- Closes a small gear case on a toy quadcopter, keeps hair and fingers out of the teeth, and stops the motor from rising. 400,000 a year.
- Datum: propeller shaft axis; heights from the ground. The motor axis is at x = -5.6 mm.
- Case rim at 27.7, its outline 4.96 in radius round the shaft and 4.41 round the motor. Inside, the case is 3.7 in radius round the motor.
- Shaft 1.0 in diameter. The propeller's hub turns above 29.9 and can sink by 0.1.
- Motor: 7.0 in diameter, top face at 23.5, needs air. Its pinion is 5.05 across and reaches 28.2.
- Three sockets outside the case, tops at 25.4. At (6.25, 0): a blind 1.8 hole down to 21.5. At (-4.7, ±5.7): 2.3 holes down to 25.0, then 1.16 right through, with a seat for a screw head at 21.4.
- In a 60 g landing upside down, the 2.7 g motor pushes toward the cap with 1.6 N.

The cap must close the case, locate itself and reach down past a spinning pinion. I mould it in PP, with all features along the shaft, so the tool needs no slide.

Its top is at 29.5, which leaves 0.3 mm under the propeller at its lowest. The 0.8 mm roof clears the pinion by 0.5. A 2 mm hole passes the shaft, and four 1.2 mm holes over the motor let air through.

Three 2.2 mm pegs stand outside the case, where they take no room from the gears. One ends in a 1.6 mm dowel. The other two take 1 x 6 screws from below, which reach 2.4 mm into them, so no head shows on top.

Two fingers, 1.6 x 0.8 mm, end 0.1 above the motor's face. They pass the pinion's tips by about 0.2 and stop the motor only if it moves.

The part in CadQuery (millimetres):

```python
"""Gear cap."""

import math
import cadquery as cq

WALL = 0.8  # PP mouldings
LEAD_IN = 0.3
CENTRES = 5.6
CASE_R = 5.0
CASE_TOP = 27.7
TUBE_R, TUBE_Z, TUBE_FLOOR = 4.45, 4.6, 1.4
LEDGE_H = 1.0
SOCKET_TOP = 25.4
PEGS = ((6.25, 0), (-4.7, 5.7), (-4.7, -5.7))
PEG_D, PEG_TOP = 2.2, 28.5
PEG_Z = 25.0
PIN_D = 1.6
PIN_L = 2.0
POD_SCREW_D = 1.0
POD_SCREW_L = 6.0
POD_SCREW_Z = 21.4
CAP_TOP, CAP_ROUND, CAP_HOLE = 29.5, 1.3, 2.0
VENT_D, VENT_CIRCLE = 1.2, 3.6
FINGER_W, FINGER_T, FINGER_SPAN = 1.6, 0.8, 6.3  # hold the motor down
MOTOR_L = 16.5
MOTOR_Z = TUBE_Z + TUBE_FLOOR + LEDGE_H
MOTOR_TOP = MOTOR_Z + MOTOR_L
PILOT_SHARE = 0.8


def slope(length, angle):
    return length * math.tan(math.radians(angle))


def polar(r, angle):
    return r * math.cos(math.radians(angle)), r * math.sin(math.radians(angle))


def turned(points):
    """A body of revolution from (radius, height) corners."""
    return cq.Workplane("XZ").polyline(points).close().revolve(360, (0, 0, 0), (0, 1, 0))


def pod_outline(z, inset=0.0):
    """The gear case in plan: a round end for the gear, a smaller one for the motor."""
    big, small = CASE_R - inset, TUBE_R - inset
    angle = 90 + math.degrees(math.asin((big - small) / CENTRES))
    (ax, ay), (bx, by) = polar(big, angle), polar(small, angle)
    return (
        cq.Workplane("XY", origin=(0, 0, z))
        .moveTo(ax, -ay)
        .threePointArc((big, 0), (ax, ay))
        .lineTo(bx - CENTRES, by)
        .threePointArc((-CENTRES - small, 0), (bx - CENTRES, -by))
        .close()
        .val()
    )


def pod_body(rows):
    """The gear case's outline through (height, inset) rows."""
    return cq.Workplane(obj=cq.Solid.makeLoft([pod_outline(*row) for row in rows], True))


def pilot(face, depth, d):
    """The hole for a thread-forming screw, from its face upward."""
    r = round(PILOT_SHARE * d, 1) / 2
    return turned([(0, face), (d / 2, face), (r, face + LEAD_IN), (r - slope(depth, 0.55), face + depth), (0, face + depth)])


cap = pod_body([(CASE_TOP, 0.04), (CAP_TOP, 0.11)]).faces(">Z").edges().fillet(CAP_ROUND)

pin_end, peg = SOCKET_TOP - PIN_L, [(PEG_D / 2, CASE_TOP), (PEG_D / 2 - 0.02, PEG_TOP), (0, PEG_TOP)]
pin = turned([(0, pin_end), (PIN_D / 2 - 0.2, pin_end), (PIN_D / 2, pin_end + LEAD_IN), (PIN_D / 2, SOCKET_TOP), (PEG_D / 2 - 0.04, SOCKET_TOP), *peg])
cap = cap.union(pin.translate((*PEGS[0], 0)))
screw_peg = turned([(0, PEG_Z), (PEG_D / 2 - 0.04, PEG_Z), *peg])
for x, y in PEGS[1:]:
    cap = cap.union(screw_peg.translate((x, y, 0)))

webs = cq.Workplane("XY", origin=(0, 0, CASE_TOP))
cap = cap.union(
    webs.center(PEGS[0][0] - 0.9, PEGS[0][1]).rect(1.8, PEG_D - 0.3).extrude(PEG_TOP - CASE_TOP)
)
cap = cap.union(
    webs.pushPoints([(x, y - math.copysign(0.9, y)) for x, y in PEGS[1:]])
    .rect(PEG_D - 0.3, 1.8)
    .extrude(PEG_TOP - CASE_TOP)
)

cap = cap.cut(pod_body([(CASE_TOP, WALL), (CAP_TOP - WALL, WALL + 0.5)]))
cap = cap.cut(cq.Workplane("XY", origin=(0, 0, CAP_TOP)).circle(CAP_HOLE / 2).extrude(-WALL))
cap = cap.cut(
    cq.Workplane("XY", origin=(-CENTRES, 0, CAP_TOP))
    .polarArray(VENT_CIRCLE / 2, 0, 360, 4)
    .circle(VENT_D / 2)
    .extrude(-WALL)
)

cap = cap.union(
    cq.Workplane("XY", origin=(-CENTRES, 0, CAP_TOP - WALL))
    .pushPoints([(0, -FINGER_SPAN / 2), (0, FINGER_SPAN / 2)])
    .rect(FINGER_W, FINGER_T)
    .extrude(MOTOR_TOP + 0.1 - CAP_TOP + WALL, taper=0.6)
)

screw_hole = pilot(PEG_Z, POD_SCREW_Z + POD_SCREW_L + 0.5 - PEG_Z, POD_SCREW_D)
for x, y in PEGS[1:]:
    cap = cap.cut(screw_hole.translate((x, y, 0)))

result = cap
```
